The open floor of an orchard cart's bed needs short bearers for the crates, welded between cross bars 30 mm wide that stand 210 mm apart on centres, with their tops level with the bars. Two stacked crates weigh 50 kg, and a ridge can triple that, so take 1.5 kN at mid-span. The same section will serve for longer bearers over the wheel heads, whose roofs rise to 41 mm below the floor's top and must stay 25 mm clear for fingers; the floor is wet and muddy, and the short ones alone come to 600 a year.

The finger gap leaves 41 - 25 = 16 mm of height, so the usual 30 mm square tube is out. I take flat tube, 30 x 15 mm with a 1.2 mm wall, laid on its wide side, which also gives the crates a broad track.

The gap between two bars is 210 - 30 = 180 mm, and that is the length, sawn square at both ends. With 1.5 kN in the middle the moment is 1,500 x 0.18 / 4 = 67.5 N m. The 4 mm vent hole lies there too, in the stretched underside, and cuts the section modulus from about 480 to 425 mm³. That makes 159 MPa, against the 235 that S235 bears.

Welding closes both ends, so a 4 mm hole in the underside lets hot air out and drains water afterwards. There it can't fill with dirt from above.

The part in build123d (millimetres):

```python
"""Runner."""

import math
from collections import namedtuple
from build123d import *

BED_W, BED_H, BED_Z = 1000, 400, 600
BED_L = 1290  # two crate lengths
RAIL, RAIL_R = 30, 3
BAR_WALL, RAIL_WALL, RUNNER_H = 1.5, 1.2, 15  # the runners are flat, to leave a finger's room over the heads
SIDE_BAYS = 6
SIDE_PITCH = (BED_L - RAIL) / SIDE_BAYS
HATCH_PLAY = 1
HATCH_ACCESS = 12
LEDGE_L = 32
PLUG_HEAD = 4
HATCH_RUNNER_L, HATCH_SCREW_Y = SIDE_PITCH - RAIL - HATCH_PLAY, SIDE_PITCH - (RAIL + LEDGE_L) / 2
VENT = 4  # lets the air out of a tube while it is welded, and water later
FOOT_T = 6
PAD_T = 10
FRONT_Y = -785
SIDE_X = 632
SIDE_Y = -215
SIDE_HEADING = 60
REAR_Y = 535
BOX_BACK = 110
PIVOT_OFF = 30
FRONT_OFF = 70
LINK_L = 140
OUTER_Y = BOX_BACK + PIVOT_OFF
INNER_Y = OUTER_Y + LINK_L
BEAM, BEAM_WALL, BEAM_R = 40, 2, 4
CHASSIS_TOP = 525
FRAME_X, REAR_BEAM_L, SIDE_FACE = 270, 950, 350
FRONT_BEAM_Y, REAR_BEAM_Y = FRONT_Y + INNER_Y + FRONT_OFF + BEAM / 2, REAR_Y - INNER_Y - PIVOT_OFF - BEAM / 2
POST_H = BED_Z - FOOT_T - PAD_T - CHASSIS_TOP
SIDE_SIN, SIDE_COS = math.sin(math.radians(SIDE_HEADING)), math.cos(math.radians(SIDE_HEADING))
BRACE_Y = SIDE_Y + (SIDE_FACE + BEAM / 2) / SIDE_COS + (FRAME_X + BEAM / 2 - SIDE_X) * SIDE_SIN / SIDE_COS
BRACE_L = (REAR_BEAM_Y - BEAM / 2 - BRACE_Y) / SIDE_SIN
TUB_Y = -95
TUB_BOLT_Y = 200
RIVET_HOLE = 9
CHOPPER_HOLES = 224
WIDE = {5: 5.8, 6: 7, 8: 10}  # ISO 273 coarse, where bent or welded pieces meet
Tube = namedtuple("Tube", "width height wall radius length start end holes")  # length on the axis; mitres; holes (x, face's z sign, diameter)
BAR_TUBE, RAIL_TUBE, FLAT_TUBE, BEAM_TUBE = (RAIL, RAIL, BAR_WALL, RAIL_R), (RAIL, RAIL, RAIL_WALL, RAIL_R), (RAIL, RUNNER_H, RAIL_WALL, RAIL_R), (BEAM, BEAM, BEAM_WALL, BEAM_R)
HATCH_BAR_L = BED_W - 2 * (RAIL + HATCH_PLAY + PLUG_HEAD)
TUBES = {
    "Bed side": Tube(*RAIL_TUBE, BED_L - RAIL, 45, -45, [(SIDE_PITCH / 2, -1, VENT)]),
    "Bed end": Tube(*RAIL_TUBE, BED_W - RAIL, 45, -45, []),
    "Bed bar": Tube(*BAR_TUBE, BED_W, 0, 0, [(0, -1, VENT)]),
    "Runner": Tube(*FLAT_TUBE, SIDE_PITCH - RAIL, 0, 0, [(0, -1, VENT)]),
    "Long runner": Tube(*FLAT_TUBE, 2 * SIDE_PITCH - RAIL, 0, 0, [(SIDE_PITCH / 2, -1, VENT)]),
    "Hatch bar": Tube(*BAR_TUBE, HATCH_BAR_L, 0, 0, [(0, -1, VENT)]),
    "Hatch runner": Tube(*FLAT_TUBE, HATCH_RUNNER_L, 0, 0, [(HATCH_SCREW_Y - (RAIL + HATCH_RUNNER_L) / 2, *hole) for hole in ((-1, WIDE[6]), (1, HATCH_ACCESS))]),
    "Upright": Tube(*RAIL_TUBE, BED_H - 2 * RAIL, 0, 0, [(RAIL + 2 * VENT - BED_H / 2, -1, VENT)]),
    "Front beam": Tube(*BEAM_TUBE, 2 * FRAME_X, 45, -45, [(0, -1, VENT)]),
    "Rear beam": Tube(*BEAM_TUBE, REAR_BEAM_L, 0, 0, [(s * CHOPPER_HOLES / 2, -1, RIVET_HOLE) for s in (-1, 1)]),  # in the lower one the holes are drains
    "Lower side beam": Tube(*BEAM_TUBE, REAR_BEAM_Y - BEAM / 2 - FRONT_BEAM_Y, 45, 0, []),
    "Upper side beam": Tube(*BEAM_TUBE, REAR_BEAM_Y - BEAM / 2 - FRONT_BEAM_Y, 45, 0,
                            [(TUB_Y + s * TUB_BOLT_Y - (REAR_BEAM_Y - BEAM / 2 + FRONT_BEAM_Y) / 2, face, RIVET_HOLE) for s in (-1, 1) for face in (-1, 1)]),
    "Brace": Tube(*BEAM_TUBE, BRACE_L, SIDE_HEADING, SIDE_HEADING - 90, [(0, face, VENT) for face in (-1, 1)]),
    "Post": Tube(*BEAM_TUBE, POST_H, 0, 0, [(0, -1, VENT)]),
}
name = "Runner"

tube = TUBES[name]
with BuildPart() as part:
    with BuildSketch(Plane.YZ):
        RectangleRounded(tube.width, tube.height, tube.radius)
        RectangleRounded(tube.width - 2 * tube.wall, tube.height - 2 * tube.wall, tube.radius - tube.wall, mode=Mode.SUBTRACT)
    extrude(amount=tube.length / 2 + tube.width, both=True)
    for side, mitre in ((-1, tube.start), (1, tube.end)):
        split(bisect_by=Plane(origin=(side * tube.length / 2, 0, 0), z_dir=(-side, side * math.tan(math.radians(mitre)), 0)))
    for x, face, d in tube.holes:
        with Locations((x, 0, face * tube.height / 2)):
            Cylinder(d / 2, 3 * tube.wall, mode=Mode.SUBTRACT)

result = part.part
```
